To suit different panes, the cup carriers of a glazing robot slide along a fixed arm and are locked by hand. We need the sliding piece.

The arm is a 60 x 60 mm square tube. Distances run from the frame's centre. The arm's side has 9 mm locking holes at 350, 440, 530, 620 and 710 mm; it ends at 740, and a gusset blocks it up to 312. The carrier must lock at any two neighbouring holes. Locking is by two M12 hand knobs with 8.5 mm points.

On the front face sits a 50 mm square crossbar. With the carrier at 620 and 710, the crossbar's centre is at 650. It brings 200 kg, acting 162 mm in front of the arm's axis, in any direction as the frame turns. Site dirt and rain get everywhere. Yearly need: 400.

Standard 70 x 70 x 4 square tube has a 62 mm opening, so it slides over the 60 mm arm with 1 mm a side. That is loose enough for powder coat and grit, and the knobs take up the play by drawing the sleeve to one side. S355 tube, sawn and drilled, is all it takes, once the weld bead inside it is removed: that can stand 1 mm or more, and would jam on the arm.

The load tries to tip the sleeve with 200 x 9.81 x 0.162 = 318 N m. The knobs' points take this first; should they bend, the sleeve's ends land on the arm, so length matters. Gusset and arm end allow 38 and 30 mm beyond the outermost holes. The sleeve takes 25 mm at each end, 140 mm in all, and fits in every position.

Two 15 mm holes, 90 mm apart in one side wall, let the M12 knobs through. A 4 mm wall is too thin for their thread, so nuts are welded over the holes. The pilot of an M12 hexagon weld nut is 14.8 mm across and would not enter the usual 13.5 mm clearance hole, hence the 15 mm. The nuts are bought, and the model below leaves them out. With the pull along the arm, two 8.5 mm points share 1,962 N, or 981 N each. They also take the tipping, as they have 0.25 mm of play all round in their holes and the sleeve has 1 mm front and back: 318 / 0.09 = 3,533 N each, at right angles to the pull. Together that is 3,667 N a point: 65 MPa of shear. Bending is worse: over the 8 mm from the nut to the middle of the arm's wall it comes to 29 N m, about 310 MPa in the M12 thread's 9.85 mm core. So the knobs' screws must be of class 8.8, which yields at 640 MPa.

The part in build123d (millimetres):

```python
"""Arm sleeve."""

from functools import cache
from build123d import *

weld_nut_hole = 15  # takes the 14.8 pilot of an M12 weld nut
arm_sleeve = (70, 70, 4, 8)
arm_holes = (350, 90, 5)
sleeve_span = (595, 735)


def box_section(size, start=0):
    """A hollow section across x."""
    width, height, wall, corner = size
    with BuildSketch(Plane.YZ.offset(start)) as face:
        RectangleRounded(width, height, corner)
        RectangleRounded(width - 2 * wall, height - 2 * wall, corner - wall, mode=Mode.SUBTRACT)
    return face.sketch


arm_hole_x = [arm_holes[0] + k * arm_holes[1] for k in range(arm_holes[2])]


@cache
def make_arm_sleeve():
    with BuildPart() as tube:
        extrude(box_section(arm_sleeve, sleeve_span[0]), sleeve_span[1] - sleeve_span[0])
        with Locations(*[Pos(x, -arm_sleeve[0] / 2, 0) * Rot(90, 0, 0) for x in arm_hole_x[-2:]]):
            Hole(weld_nut_hole / 2, 2 * arm_sleeve[2])
    return tube.part


result = make_arm_sleeve()
```
